This plate is the gear-side wall of a 5 t hand chain hoist's body, 52 mm from a second wall, with the load sheave between them. Measured from the sheave's axis (x right seen from the gears, y up), it locates a 60 mm bearing race at 0, 0, two 19 mm gear bushes at ±47, 0.3, the 18 mm suspension pin at 31, 70, three stays with 13 mm spigots and 16 mm shoulders at ±87.5, 66 and 0, −110, 10 mm roller trunnions at ±57, 27, the chain anchor's 12 mm trunnion at −68, −54 and an upright 6 x 12 mm stripper tenon at 0, −56. Pin and race each load it with 12.3 kN, as does the anchor if the chain runs out, and each bush with 7 kN; 3,000 a year are needed, for use in rain and dust.

The plate carries the load from the sheave's race up to the pin and holds the gears at their centres. It is laser cut from 6 mm S355 and zinc plated against rain. The race and bush seats and the three stay holes are then bored in one set-up, because the seats' spacing is the gears' centre distance and the stay holes line the race up with the second wall's; holes left as the laser cuts them, true to about 0.1 mm, would be too coarse for either.

At 6 mm the pin bears with 12,300 / (18 × 6) = 114 MPa. About 22 mm of steel stays above the pin hole, where the pull acts, and 7.5 mm between the race seat and each bush seat.

The outline is a rounded shield. Its 16 mm corners follow the stays and leave over 9 mm round their 13 mm holes, which fit the spigots closely so that the two walls line up. The holes for rollers and anchor are 0.4 and 0.6 mm wider than the trunnions, so these turn freely. The stripper's slot has 0.2 mm of play all round.

The part in CadQuery (millimetres):

```python
"""Gear plate."""

import math
import cadquery as cq

PLATE_T = 6
SHIELD = [(0, 125, 205), (-104, 76, 16), (-99.5, -53, 120), (0, -130, 16), (99.5, -53, 120), (104, 76, 16)]
STAYS = [(-87.5, 66), (87.5, 66), (0, -110)]
STAY_HOLE = 13
PIN_AT, PIN_D = (31, 70), 18
ROLLERS = [(57, 27), (-57, 27)]
TRUNNION = 10
STRIPPER_T, STRIPPER_AT, STRIPPER_TENON = 6, 56, 12
ANCHOR_AT = (-68, -54)
ANCHOR_TRUNNION = 12  # bears a fall's load if the chain runs out
RACE_D = 60
CENTRES = 47
DRIVE_PINION, GEAR_WHEEL = (1.5, 7, 0.55, 14.3), (1.5, 56, -0.71, 84.9)
LOAD_PINION, LOAD_GEAR = (2.5, 7, 0.4, 23.4), (2.5, 32, -1.04, 79)
MESH_STEPS = LOAD_GEAR[1] * GEAR_WHEEL[1] // LOAD_PINION[1] - DRIVE_PINION[1]
PINION_ANGLES = [90 + side * 180 * (MESH_STEPS // 2) / MESH_STEPS for side in (1, -1)]
BUSH_D = 19


def polar(radius, angle):
    return radius * math.cos(math.radians(angle)), radius * math.sin(math.radians(angle))


def rounded(corners):
    """A plate with corners (x, y, radius)."""
    plate = cq.Workplane("XY").polyline([corner[:2] for corner in corners]).close().extrude(PLATE_T)
    for x, y, radius in sorted(corners, key=lambda corner: corner[2]):
        plate = plate.edges(cq.selectors.NearestToPointSelector((x, y, PLATE_T / 2))).fillet(radius)
    return plate


PLATE_HOLES = [(STAY_HOLE, STAYS), (PIN_D + 0.1, [PIN_AT]), (TRUNNION + 0.4, ROLLERS), (ANCHOR_TRUNNION + 0.6, [ANCHOR_AT]), (RACE_D, [(0, 0)])]
BUSH_SEATS = (BUSH_D, [polar(CENTRES, angle) for angle in PINION_ANGLES])


def side_plate(*seats):
    plate = rounded(SHIELD)
    for diameter, places in [*PLATE_HOLES, *seats]:
        plate = plate.cut(cq.Workplane("XY").pushPoints(places).circle(diameter / 2).extrude(PLATE_T))
    slot = cq.Workplane("XY").center(0, -STRIPPER_AT).rect(STRIPPER_T + 0.4, STRIPPER_TENON + 0.4).extrude(PLATE_T)
    return plate.cut(slot)


result = side_plate(BUSH_SEATS)
```
